- Ties one strand of a toothed belt to the moving stage of a telescopic robot arm.
- Datum: the stage's inner face (X = 0, positive toward the belt), the guide rail's centreline (Y = 0) and the clamp's middle (Z = 0, along the belt).
- Belt: HTD 5M, X = 9.5 to 24.5, tooth roots at Y = 30.1, teeth facing the rail.
- Jaw: 40 mm long, lies on the belt's back; two M4 threads at X = 5, Z = ±12.
- Stage: 4 mm wall. Screw heads inside it have room from Y = 5.5 to 23.
- Keep clear of: the rail, Y = ±7.5; the other stage, X = 27.5; a guide block from Z = 27.3 upward.
- Belt pull: up to 540 N, reversing.
- 800 a year.

Friction alone would let a reversing belt creep, so the block holds it by its teeth. Seven grooves at 5 mm pitch, 3 mm wide and 2.2 mm deep, take about 77 N each at full pull. They run out at the free side, so the belt slides in from there.

The block is 26 × 18 × 48 mm, sawn from 6061-T6 bar; the grooves and holes follow on the mill. It fills the space between rail and strand with 4.6 mm left at the rail, 1.5 mm at the other stage and 3.3 mm at the guide block.

Two 4.5 mm holes beside the belt let M4 screws draw the jaw on. Two blind M4 threads, 38 mm apart, hold the block to the stage. They stand at Y = 17.1, off the block's middle, because a 7 mm head on the middle would catch the stage's inner boss on its way in.

The part in CadQuery (millimetres):

```python
"""Strand block, in the arm's coordinates: the brief's datum lies at x = 48, y = 54, z = 432, and its X points to -x."""

import math
import cadquery as cq


def about(centre, half):
    return centre - half, centre + half


def middle(span):
    return (span[0] + span[1]) / 2


def size(span):
    return span[1] - span[0]


PITCH = {3: 0.5, 4: 0.7, 5: 0.8, 6: 1, 8: 1.25, 10: 1.5, 12: 1}  # M12 is the fine thread of switches and air fittings
CLEAR = {3: 3.4, 4: 4.5, 5: 5.5, 6: 6.6, 8: 9}

HG15_BLOCK_H = 28  # HIWIN HG15
BELT_PITCH = 5
TOOTH_H = 2.1
GROOVE_W, GROOVE_DEPTH = 3, 2.2  # they take the belt's teeth where it is clamped
IDLER_LIP = 1

STAGE_X = (-20, 20)
STAGE_SEAT = 0.5
STAGE_FACE = STAGE_X[1] + STAGE_SEAT
INNER_RAIL_Y = 54
SHEAVE_D = 56
SHEAVE_COLLAR = 2
DOUBLING_W = 15
SHEAVE_W = DOUBLING_W + 4
DOUBLING_X = about(STAGE_FACE + SHEAVE_COLLAR - IDLER_LIP + SHEAVE_W / 2, DOUBLING_W / 2)
STRAND_R = SHEAVE_D / 2 + TOOTH_H  # the belt rides on its teeth
REAR_STRAND = INNER_RAIL_Y + STRAND_R
JAW_X = (22, 47)
JAW_L = 40
JAW_SCREW_X = 43
JAW_TEETH_X = (JAW_X[0] - GROOVE_W, DOUBLING_X[1] + 0.2)
SLIDE_FACE = STAGE_X[1] + HG15_BLOCK_H
SLIDE_WALL = 4
STRAND_BLOCK = ((JAW_X[0], SLIDE_FACE), (REAR_STRAND - 18, REAR_STRAND), about(432, JAW_L / 2 + 4))

SCREW_D = 4
STRAND_BLOCK_SCREW_L = 12

x, y, z = STRAND_BLOCK
rear = cq.Workplane("XZ", origin=(0, REAR_STRAND, middle(z)))
side = cq.Workplane("YZ", origin=(SLIDE_FACE, middle(y) - 4, middle(z)))

block = cq.Workplane(origin=(middle(x), middle(y), middle(z))).box(size(x), size(y), size(z))

# Tooth grooves
teeth = round(JAW_L / BELT_PITCH) - 1
block = (
    block.copyWorkplane(rear)
    .pushPoints([(middle(JAW_TEETH_X), BELT_PITCH * (k - (teeth - 1) / 2)) for k in range(teeth)])
    .slot2D(size(JAW_TEETH_X) + GROOVE_W, GROOVE_W)
    .cutBlind(GROOVE_DEPTH)
)

# Clearance for the jaw's screws
block = (
    block.copyWorkplane(rear)
    .pushPoints([(JAW_SCREW_X, s) for s in about(0, 12)])
    .circle(CLEAR[SCREW_D] / 2)
    .cutBlind(size(y))
)

# Blind threads for the screws from the slide
thread_depth = math.ceil(STRAND_BLOCK_SCREW_L - SLIDE_WALL + 1.5 * PITCH[SCREW_D])
thread_points = [(0, s) for s in about(0, 19)]
block = (
    block.copyWorkplane(side)
    .pushPoints(thread_points)
    .hole(SCREW_D, thread_depth)
    .copyWorkplane(side)
    .pushPoints(thread_points)
    .hole(SCREW_D - PITCH[SCREW_D], thread_depth + 2 * PITCH[SCREW_D])
)

result = block
```
